Datum, in mm: x back from the drive's front, y from its lower end, z from its cooling side. The body is 168 x 190 x 50.

- Cools a servo drive and is its chassis: 50 W, 1.3 kg.
- Cabinet plate at x 168, M4 screws.
- Power module 34 x 85 at (130, 135), flat seat at z 22, M4 77 apart along y.
- Braking resistor at (131.25, 15) on z 21.5, M3 45 apart along x.
- Fan 60 x 60 x 10 at (131, 100), outer face at z 0, M4 on a 50 square; its leads pass an 8 mm bush at (159, 137).
- Circuit board at z 27.7, M3 at x 103 and 151, y 33 and 181.
- Front cover: four bosses for 2.9 mm tapping screws, ending at z 17.5, at x 64 and 89.5, y 14 and 172.
- Side cover: M3 at (162, 96), z 48; its end walls come down to z 26.
- Capacitors in front of x 95, y 84 to 154, need air.
- Two M4 earth screws, reached from the front.
- 20,000 a year.

So many parts hang on this piece that I cast it whole in A380. An extruded fin profile would still need every boss, arm and lug added.

A 4 mm base carries eight fins, 17.5 mm deep and 7.5 mm apart, tapering from 3 to 1.6 mm so that they leave the die. They run along y. The fan sits in a pocket cut across them, which leaves about 7 mm of fin under it, and the air escapes towards both ends. A slot 46 x 6 mm in the front wall feeds the capacitors. For its sake the first fin, at x 105, is left out between the fan's two bosses, from y 79 to 121, down to the base. If it ran through, it would stand 7 mm high between fan and slot, and of the fan's blade ring, 50 to 57 mm across and 590 mm² in area, only some 14 mm² would lie on the slot's side of it; without it, some 140 mm² do.

The module's seat is cast 0.5 mm high and milled flat. The board bosses are milled to height as well. Two arms reach forward for the cover's screws. A lug takes the earth screws.

The mounting plate, 4 mm thick where it meets the base, has a round hole near one corner and an open slot in a tab at the other end, which slips under the head of a screw already in place.

The part in build123d (millimetres):

```python
"""Heat sink."""

import functools
import math
from build123d import *

STOCK = 0.5  # on cast faces that are machined
DEPTH = 168
HEIGHT = 190
WIDTH = 50
WALL, GAP = 2, 0.2
SEAM = 26
SINK_X, BASE_Z, BASE_T, BACK_T = 95, 17.5, 4, 4
BASE_TOP = BASE_Z + BASE_T
FIN_X, FIN_PITCH, FINS, FIN_ROOT, FIN_TIP, FIN_Y, FIN_SLOPE, FIN_PAD_Y = 105, 7.5, 8, 3, 1.6, (8, 187), 8, 62
AIR_Y, AIR_Z, AIR_W = (80, 120), 13.5, 6  # a slot in the front wall lets the fan blow on the capacitors
LUG_Z, LUG_H, LUG_T, LUG_SCREWS = (3.5, 24.5), 12, 8, (9.5, 20)
TAB_W, TAB_H, MOUNT_HOLE, MOUNT_IN = 14.5, 9.5, 4.6, 5.5  # for M4
CORNER_HOLE, CORNER_R, CORNER_BEVEL = (4.5, 4.5), 2.5, 16  # the round hole as (y, z), the plate's corner, and the front wall's before it
SIDE_SCREW = (162, 96)
EARS, EAR_SCREWS_X = ((14, 1), (172, -1)), (64, 89.5)  # the arms that carry the front cover: y, and the side of their rib
FAN_AT = (131, 100)
FAN_Z = 10
FAN_S = 60
FAN_P = 50
FAN_LEAD, FAN_LEAD_D, EAR_HOLE = (159, 137), 8, 3.4  # the fan's plug passes its hole
MODULE_AT, MODULE, MODULE_PITCH, SEAT_Z = (130, 135), (34, 85, 5.5), 77, 22
RESISTOR_AT = (131.25, 15)
RESISTOR_PITCH = 45
POWER_BOARD_Z = 27.7
SINK_BOSSES = ((103, 33), (151, 33), (103, 181), (151, 181))


def square(pitch, x=0, y=0):
    return [(x + a * pitch / 2, y + b * pitch / 2) for a, b in ((1, 1), (-1, 1), (-1, -1), (1, -1))]


FAN_SCREWS = square(FAN_P, *FAN_AT)
MODULE_SCREWS = [(MODULE_AT[0], MODULE_AT[1] + s * MODULE_PITCH / 2) for s in (-1, 1)]
RESISTOR_SCREWS = [(RESISTOR_AT[0] + s * RESISTOR_PITCH / 2, RESISTOR_AT[1]) for s in (-1, 1)]
SINK_EARS = [(x, y) for y, _ in EARS for x in EAR_SCREWS_X]


def outline(points, plane=Plane.XY):
    """A face through (x, y) corners; a third number rounds that corner."""
    area = sum(a[0] * b[1] - b[0] * a[1] for a, b in zip(points, [*points[1:], points[0]]))
    face = Face(Wire.make_polygon([p[:2] for p in (points if area > 0 else points[::-1])]))
    for x, y, r in (p for p in points if len(p) > 2):
        face = face.fillet_2d(r, [face.vertices().sort_by_distance((x, y, 0))[0]])
    return plane * face


def section(points):
    """Half the section of a round piece, as (r, z) corners."""
    return outline(points, Plane.XZ)


def oblong(x, y, z=0, r=0):
    """A rectangle between the pairs x and y, at the height z."""
    return outline([(a, b, r) if r else (a, b) for a, b in ((x[0], y[0]), (x[1], y[0]), (x[1], y[1]), (x[0], y[1]))], Plane.XY.offset(z))


def post(at, d, z0, z1, draft=0.0):
    """A round boss or core pin from z0 to z1, d across at z1 and wider towards z0."""
    plane = Plane((*at, z0), z_dir=(0, 0, math.copysign(1, z1 - z0)))
    grow = abs(z1 - z0) * math.tan(math.radians(draft))
    return Solid.make_cone(d / 2 + grow, d / 2, abs(z1 - z0), plane) if draft else Solid.make_cylinder(d / 2, abs(z1 - z0), plane)


def drilled(at, way, d, depth, tap=0, tap_depth=0):
    """A drilled hole with its 140 degree point; a thread is plain, at its major diameter."""
    mouth = [(tap / 2, 0), (tap / 2, tap_depth), (d / 2, tap_depth)] if tap else [(d / 2, 0)]
    hole = Solid.revolve(section([(0, 0), *mouth, (d / 2, depth), (0, depth + d / 2 / math.tan(math.radians(70)))]), 360, Axis.Z)
    return Plane(at, z_dir=way) * hole


FRONT = Plane((0, 0, 0), x_dir=(0, 1, 0), z_dir=(1, 0, 0))  # draws (y, z) on the front
END = Plane.XZ  # draws (x, z) on an end
FIN_PLACES = [FIN_X + k * FIN_PITCH for k in range(FINS)]
BACK_X = DEPTH - BACK_T
SEAT_SIZE = (MODULE[0] + 2, MODULE[1] + 2)


def back_face(z):
    """x of the mounting plate's inner face, which leans 2 degrees from the base."""
    return BACK_X + abs(z - BASE_TOP) * math.tan(math.radians(2))


@functools.cache
def heat_sink_casting():
    (fx, fy), (mx, my) = FAN_AT, MODULE_AT
    top, slot_z = WIDTH - WALL, WIDTH - TAB_W / 2
    with BuildPart() as sink:
        for x in FIN_PLACES:
            loft([oblong((x - FIN_ROOT / 2, x + FIN_ROOT / 2), FIN_Y, BASE_Z, 0.7), oblong((x - FIN_TIP / 2, x + FIN_TIP / 2), (FIN_Y[0] + FIN_SLOPE, FIN_Y[1] - FIN_SLOPE), 0, 0.7)], ruled=True)
        add([post((x, FIN_PAD_Y), 3.2, BASE_Z, 0, 1.5) for x in FIN_PLACES[::2]])  # ejector pads
        extrude(oblong((fx - FAN_S / 2 - 1, fx + FAN_S / 2 + 1), (fy - FAN_S / 2 - 1.5, fy + FAN_S / 2 + 1.5), 0), FAN_Z + 0.6, taper=2.5, mode=Mode.SUBTRACT)
        extrude(oblong((FIN_X - 2.5, FIN_X + 2.5), (fy - FAN_P / 2, fy + FAN_P / 2), FAN_Z), BASE_Z - FAN_Z, taper=2, mode=Mode.SUBTRACT)  # the first fin is left out between the fan's bosses, for the air to the slot
        extrude(oblong((FAN_LEAD[0] - 5.5, FAN_LEAD[0] + 3), (fy + FAN_P / 2, FAN_LEAD[1] + 7), 0), BASE_Z, taper=2, mode=Mode.SUBTRACT)  # the last fin stops for the fan's leads
        extrude(oblong((SINK_X, SINK_X + 3.8), (0, HEIGHT), BASE_TOP), -BASE_TOP, taper=2)  # front wall
        extrude(outline([(0, 0), (CORNER_BEVEL, 0), (0, CORNER_BEVEL)], FRONT.offset(SINK_X)), 4, dir=(1, 0, 0), mode=Mode.SUBTRACT)
        extrude(oblong((SINK_X, BACK_X + 2), (0, HEIGHT), BASE_TOP), -BASE_T, taper=2)  # base
        for y in (0, HEIGHT - 2.5):
            extrude(oblong((SINK_X, BACK_X + 2), (y, y + 2.5), BASE_TOP), SEAM - BASE_TOP, taper=3)  # rims under the cover's ends
        extrude(outline([(back_face(0), 0), (BACK_X, BASE_TOP), (back_face(top), top), (DEPTH, top), (DEPTH, 0)], END), HEIGHT, dir=(0, 1, 0))  # mounting plate
        extrude(outline([(FIN_Y[1] - FIN_SLOPE, 0), (HEIGHT, 0), (HEIGHT, BASE_Z), (FIN_Y[1], BASE_Z)], FRONT.offset(BACK_X)), BACK_T, dir=(1, 0, 0), mode=Mode.SUBTRACT)  # it ends with the fins
        extrude(outline([(HEIGHT - 1, WIDTH - TAB_W), (HEIGHT + TAB_H, WIDTH - TAB_W, 1.5), (HEIGHT + TAB_H, WIDTH, 1.5), (HEIGHT + GAP, WIDTH), (HEIGHT + GAP, top), (HEIGHT - 1, top)], FRONT.offset(BACK_X)), BACK_T, dir=(1, 0, 0))
        extrude(outline([(BACK_X - 1, SEAM + 1), (back_face(SEAM + 1), SEAM + 1), (back_face(WIDTH + 1), WIDTH + 1), (BACK_X - 1, WIDTH + 1)], END.offset(2 - HEIGHT)), TAB_H + 3, dir=(0, 1, 0), mode=Mode.SUBTRACT)
        with BuildSketch(FRONT.offset(BACK_X - 1)):
            with Locations((HEIGHT + TAB_H, slot_z)):
                SlotCenterToCenter(2 * (TAB_H - MOUNT_IN) + 1, MOUNT_HOLE)
            with Locations(CORNER_HOLE):
                Circle(MOUNT_HOLE / 2)
            add(oblong((0, CORNER_R), (0, CORNER_R)) - Pos(CORNER_R, CORNER_R) * Circle(CORNER_R, mode=Mode.PRIVATE))
        extrude(amount=BACK_T + 1, mode=Mode.SUBTRACT)
        for reach in (LUG_Z[0], LUG_Z[1]):
            extrude(oblong((SINK_X, SINK_X + LUG_T), (HEIGHT - 2, HEIGHT + LUG_H), BASE_TOP, 1), reach - BASE_TOP, taper=1.5)  # earth lug
        for y, side in EARS:
            across, tip = lambda a, b: sorted((y + side * a, y + side * b)), EAR_SCREWS_X[0] - 5
            extrude(oblong((tip, SINK_X + 2), across(-5, 7), BASE_TOP, 2), -BASE_T, taper=2.5)
            loft([oblong((tip + 2, SINK_X + 2), across(3.7, 6.7), BASE_Z), oblong((SINK_X - 6, SINK_X + 2), across(4.2, 6.2), WALL + 2)], ruled=True)
        extrude(oblong((mx - SEAT_SIZE[0] / 2, mx + SEAT_SIZE[0] / 2), (my - SEAT_SIZE[1] / 2, my + SEAT_SIZE[1] / 2), BASE_TOP, 2), SEAT_Z + STOCK - BASE_TOP, taper=10)
        add([post(at, 6.5, BASE_TOP, POWER_BOARD_Z + STOCK, 2) for at in SINK_BOSSES])
        add([post(at, 7.5, BASE_Z, FAN_Z, 3) for at in FAN_SCREWS] + [post(at, 7.5, BASE_Z, FAN_Z + 0.6, 3) for at in MODULE_SCREWS])
        x, y = SIDE_SCREW
        extrude(oblong((x - 3.6, BACK_X + 2.5), (y - 3.6, y + 3.6), BASE_TOP, 2.5), top - BASE_TOP, taper=1.2)
    return sink.part


BOSS_TAP, SIDE_TAP = 7, 7.5

with BuildPart() as sink:
    add(heat_sink_casting())
    extrude(oblong((MODULE_AT[0] - SEAT_SIZE[0] / 2, MODULE_AT[0] + SEAT_SIZE[0] / 2), (MODULE_AT[1] - SEAT_SIZE[1] / 2, MODULE_AT[1] + SEAT_SIZE[1] / 2), SEAT_Z), 1, mode=Mode.SUBTRACT)
    add([post(at, 8, POWER_BOARD_Z, POWER_BOARD_Z + 1) for at in SINK_BOSSES], mode=Mode.SUBTRACT)
    add([drilled((*at, POWER_BOARD_Z), (0, 0, -1), 2.5, BOSS_TAP + 1.2, 3, BOSS_TAP) for at in SINK_BOSSES], mode=Mode.SUBTRACT)
    add(drilled((*SIDE_SCREW, WIDTH - WALL), (0, 0, -1), 2.5, SIDE_TAP + 1.5, 3, SIDE_TAP), mode=Mode.SUBTRACT)
    add([post(at, 4, FAN_Z - 1, SEAT_Z) for at in FAN_SCREWS + MODULE_SCREWS] + [post(at, 3, BASE_Z, SEAT_Z) for at in RESISTOR_SCREWS] + [post(at, EAR_HOLE, BASE_Z, SEAT_Z) for at in SINK_EARS], mode=Mode.SUBTRACT)
    add(post(FAN_LEAD, FAN_LEAD_D, BASE_Z, SEAT_Z), mode=Mode.SUBTRACT)
    add([Solid.make_cylinder(2, LUG_T + 2, FRONT.offset(SINK_X - 1).shift_origin((SINK_X - 1, HEIGHT + LUG_H / 2, z))) for z in LUG_SCREWS], mode=Mode.SUBTRACT)
    with BuildSketch(FRONT.offset(SINK_X)):
        with Locations((sum(AIR_Y) / 2, AIR_Z)):
            SlotCenterToCenter(AIR_Y[1] - AIR_Y[0], AIR_W)
    extrude(amount=4, mode=Mode.SUBTRACT)

result = sink.part
```
